A seed-metering wheel made of four 30 mm segments needs a shaft to carry and drive it. From the wheel's middle, 608 bearings (8 x 22 x 7 mm) sit in the housing walls from 63.3 to 70.3 mm on each side, and beyond the left one an 8 mm bore gear, 7.94 mm wide, starts at 71.2 mm and brings in 1.7 N m; the cover leaves room to 89 mm on the left, but on the right a circuit board, screwed to the housing under its cover, lies across the shaft's line at 73.8 mm. Fertiliser dust gets everywhere, the user must be able to slide a housing half off for cleaning, and the yearly number is 4,000.

Fertiliser rules out plain steel, and 303 turns freely. The shaft starts as 11.1 mm bar, kept at full diameter along the 120 mm of the wheel. A milled flat, 4.2 mm from the axis, drives all four segments and keeps their vanes in line.

The ends are turned to 7.99 mm, a sliding fit in the bearings, so the right-hand housing half comes off once the circuit board is unscrewed and the circlip behind it is out. Three 7.6 mm grooves take circlips: one outside each bearing and one outside the gear. The right-hand one leaves 0.2 mm of end play, so that the bearings aren't loaded against each other.

A second flat, 3 mm from the axis, drives the gear. At the groove beside it, 1.7 N m gives roughly 25 MPa, so 8 mm is ample. The shaft ends 72.8 mm to the right, 1 mm short of the board, and 82.1 mm to the left of the middle, with 0.5 mm chamfers.

The model, in build123d:

```python
"""Wheel shaft."""

import math
from build123d import *

CUT = Mode.SUBTRACT
WHEEL_L = 30
WHEEL_SHAFT_D = 8
SHAFT_FLAT = 3
WHEEL_BAR = (11.112, 4.2)  # diameter and flat of the shaft between its journals
GEAR_W = 7.94
METER_X = 60.5
METER_WALL = 2.8
METER_END = METER_X + METER_WALL
WHEEL_CLIP_X = METER_END + 7
GEAR_X = WHEEL_CLIP_X + 0.9


def outline(points):
    """A face through corners (x, y) or (x, y, radius)."""
    ends, edges = [], []
    for before, here, after in zip([points[-1], *points[:-1]], points, [*points[1:], points[0]]):
        corner = Vector(here[:2])
        if len(here) < 3:
            ends.append((corner, corner))
            continue
        a, b = ((Vector(p[:2]) - corner).normalized() for p in (before, after))
        half = math.acos(a.dot(b)) / 2
        reach = here[2] / math.tan(half)
        ends.append((corner + a * reach, corner + b * reach))
        edges.append(Edge.make_three_point_arc(ends[-1][0], corner + (a + b).normalized() * (here[2] / math.sin(half) - here[2]), ends[-1][1]))
    edges += [Edge.make_line(p[1], q[0]) for p, q in zip(ends, [*ends[1:], ends[0]]) if (p[1] - q[0]).length > 1e-6]
    face = Face(Wire(edges))
    return face if face.normal_at().Z > 0 else -face


def oblong(w, h, r=0, at=(0, 0)):
    """The corners of a rectangle."""
    return [(at[0] + i * w / 2, at[1] + j * h / 2, r)[: 3 if r else 2] for i, j in ((-1, -1), (1, -1), (1, 1), (-1, 1))]


def prism(plan, z0, z1, taper=0, mode=Mode.ADD, on=Plane.XY):
    """Extrudes corners or a face from z0 to z1, narrowing by taper degrees."""
    face = plan if isinstance(plan, Face) else outline(plan)
    solid = Solid.extrude(face.moved(Pos(0, 0, z0)), (0, 0, z1 - z0))
    if taper:
        walls = [f for f in solid.faces() if abs(f.normal_at().Z) < 0.5]
        solid = solid.draft(walls, Plane.XY.offset(z0), taper if z1 > z0 else -taper)
    add(solid.moved(on.location), mode=mode)


def rod(d, z0, z1, taper=0, at=((0, 0),), mode=Mode.ADD, on=Plane.XY):
    """Round bosses of diameter d at z0, narrowing by taper degrees toward z1."""
    high = abs(z1 - z0)
    seats = [Plane((x, y, z0), x_dir=(0.8, 0.6, 0), z_dir=(0, 0, z1 - z0)) for x, y in at]
    tip = d / 2 - high * math.tan(math.radians(taper))
    add([(Solid.make_cone(d / 2, tip, high, s) if taper else Solid.make_cylinder(d / 2, high, s)).moved(on.location) for s in seats], mode=mode)


def turned(profile, mode=Mode.ADD):
    """Revolves corners (r, z) about z."""
    add(Solid.revolve(outline(profile).moved(Plane.XZ.location), 360, Axis.Z), mode=mode)


def d_section(d, flat):
    with BuildSketch() as section:
        Circle(d / 2)
        add(outline(oblong(d, d, at=(flat + d / 2, 0))), mode=CUT)
    return section.face()


WHEEL_SEAT_D, END_PLAY = WHEEL_SHAFT_D - 0.01, 0.2  # g6: with its circlip off, a housing half slides off the shaft for cleaning
WHEEL_SHAFT_ENDS, WHEEL_GROOVES = (-WHEEL_CLIP_X - 2.5, GEAR_X + GEAR_W + 3), (-WHEEL_CLIP_X - 0.9 - END_PLAY, WHEEL_CLIP_X, GEAR_X + GEAR_W + END_PLAY)

with BuildPart() as shaft:
    rod(WHEEL_SEAT_D, *WHEEL_SHAFT_ENDS)
    chamfer(shaft.edges().filter_by(GeomType.CIRCLE), 0.5)
    for z in WHEEL_GROOVES:
        turned(oblong(2, 0.9, at=(4.8, z + 0.45)), CUT)  # DIN 471 groove 7.6 x 0.9
    prism(d_section(*WHEEL_BAR), -2 * WHEEL_L, 2 * WHEEL_L)
    prism(oblong(4, 10, at=(SHAFT_FLAT + 2, 0)), GEAR_X - 0.5, WHEEL_SHAFT_ENDS[1], mode=CUT)

result = shaft.part
```
